Two long box beams carry the moving bridge of a measuring machine. Each needs inner cross walls that keep its section square.

- The box is built of four 20 mm steel plates; its inside is 360 mm wide and 460 mm high.
- Weld beads run along the two lower inner corners and take up to 12 mm on each side.
- The bridge bears on the beam's top up to 80 mm beside its middle, with 3.2 kN: a twist of about 260 N m.
- The top plate goes on last; after that nobody reaches inside.
- The beam is stress-relieved in a furnace and later stands in a hall at 10 to 30 °C.
- Five per beam: 150 a year.

The wall has to hold four plates square against a modest twist, so a flat steel plate that fills the box is enough. It is 360 x 460 mm and also spaces the side plates while they are tacked.

- **Material:** S235, like the beam, so it welds to it and grows with it through the furnace.
- **Process:** laser cutting gives outline and hole in one pass, with no tooling for 150 a year.
- **Thickness:** 10 mm. The twist makes a shear flow of only 260 000 / (2 x 380 x 480) = 0.7 N/mm round the box, so strength doesn't govern.
- **Corners:** cut off by 20 mm, which clears the 12 mm beads.
- **Hole:** 220 mm across, in the middle where the plate does least. It saves 3 kg of 13 and leaves 70 mm at the sides and 120 mm above and below.

The part in CadQuery (millimetres):

```python
"""Diaphragm."""

import cadquery as cq

BEAM_W = 400
BEAM_H = 500
BEAM_WALL = 20
DIAPHRAGM_T = 10
DIAPHRAGM_HOLE = 220


result = (
    cq.Workplane("XZ")
    .rect(BEAM_W - 2 * BEAM_WALL, BEAM_H - 2 * BEAM_WALL)
    .extrude(DIAPHRAGM_T / 2, both=True)
    .edges("|Y")
    .chamfer(20)  # its corners clear the welds
    .cut(cq.Workplane("XZ").circle(DIAPHRAGM_HOLE / 2).extrude(DIAPHRAGM_T / 2, both=True))
)
```
